The rotor of a servo motor has three rows of permanent magnets, one behind the other over 72 mm. Each row sits on a ring that carries its magnetic flux; design that ring.

- Shaft: 24 mm, with one key 5 mm wide that stands 2 mm proud and reaches into all three rings. The rings are also bonded.
- Eight magnets per row, 14 mm wide, 23.8 mm long, with an inner radius of 19.55 mm. They must be held at equal spacing while their glue cures. They are magnetised only later, when all three rows are on the shaft and banded.
- The stator has twelve slots. To cancel cogging, each row must stand a third of a cogging step on from the last.
- All three rings should be the same part.
- Peak torque on the motor is 11.8 N m, about 4 N m per ring.
- 30,000 rings a year.

Twelve slots and eight poles cog 24 times a turn, every 15 degrees, so the rows must be set 5 degrees apart. One shape does this with three keyways: one in the middle and one 130 degrees to each side of it. Three pole pitches are 135 degrees, so moving the ring to the next keyway shifts its poles by 5 degrees. Three is odd, so rows built alike from live magnets would meet north to south; magnetising the assembled rotor avoids that.

Such a prismatic ring suits pressing and sintering: ribs, keyways and chamfers come from the tool, and only the bore is ground. Sintered steel also carries the magnets' flux.

The ring is 39 mm across and 24 mm long. Eight ribs, 0.6 mm high and 0.95 mm wide, leave about 14.05 mm at their feet for each 14 mm magnet.

The keyways are 2.3 mm deep, which clears the key by 0.3 mm and leaves 5.2 mm of steel outside. The bond carries most of the torque: 4 N m at 12 mm radius over the 1,400 mm² between the keyways is about 0.24 MPa.

The part in build123d (millimetres):

```python
"""Rotor core. One of the three rings; the keyway that it is put on by gives its row's skew."""

import math
from build123d import *

EDGE = 0.3
SHEET = 0.5
SHEETS = 144
STACK = SHEET * SHEETS
CORE_SEAT_D = 24
CORE_KEY = (5, 40, 3)
CORE_D = 39
POLES = 8
ROWS = 3
ROW_SKEW = 5
ROW_L, POLE_RIB_W, POLE_RIB_H = STACK / ROWS, 0.95, 0.6  # the magnets lie between ribs
CORE_KEYWAY, CORE_KEY_PLAY = 2.3, 0.04
CORE_KEYWAY_STEP = 3 * 360 / POLES - ROW_SKEW  # a ring has a keyway for each row
PUNCH_LAND = 0.2  # at the foot of a pressed chamfer


def row_of(count, pitch):
    return [(k - (count - 1) / 2) * pitch for k in range(count)]


def section(points):
    """Half a section to revolve, from (radius, z) corners; a third number rounds that corner."""
    with BuildSketch(Plane.XZ) as half:
        Polygon(*[p[:2] for p in points], align=None)
        for r, z, radius in (p for p in points if len(p) == 3):
            fillet(half.vertices().sort_by_distance((r, z, 0))[0], radius)
    return half.sketch


def pressed_chamfer(d, z, way, size):
    """What a punch's lip takes off the edge of a sintered piece at z: of a bore if d is positive, of the rim if it is negative."""
    r, into = abs(d) / 2, math.copysign(1, d)
    return section([(r + into * (PUNCH_LAND + size), z), (r + into * PUNCH_LAND, z + way * size), (r - into, z + way * size), (r - into, z)])


def keyed_bore(d, width, depth, angles=(0,)):
    with BuildSketch() as bore:
        Circle(d / 2)
        for angle in angles:
            with Locations(Rot(0, 0, angle)):
                RectangleRounded(d / 2 + depth, width, EDGE, align=(Align.MIN, Align.CENTER))
    return bore.sketch


def rotor_core_outline():
    with BuildSketch() as outline:
        Circle(CORE_D / 2)
        with PolarLocations(CORE_D / 2, POLES, 180 / POLES):
            RectangleRounded(2 * POLE_RIB_H, POLE_RIB_W, 0.3)
    return outline.sketch


def core_bore_outline(less=0.0):
    return keyed_bore(CORE_SEAT_D - less, CORE_KEY[0] + CORE_KEY_PLAY, CORE_KEYWAY + less / 2, row_of(ROWS, CORE_KEYWAY_STEP))


less = 0.0

with BuildPart() as core:
    extrude(rotor_core_outline(), amount=ROW_L)
    extrude(core_bore_outline(less), amount=ROW_L, mode=Mode.SUBTRACT)
    for z, way in ((0, 1), (ROW_L, -1)):
        revolve(pressed_chamfer(CORE_SEAT_D, z, way, EDGE), Axis.Z, mode=Mode.SUBTRACT)

result = core.part
```
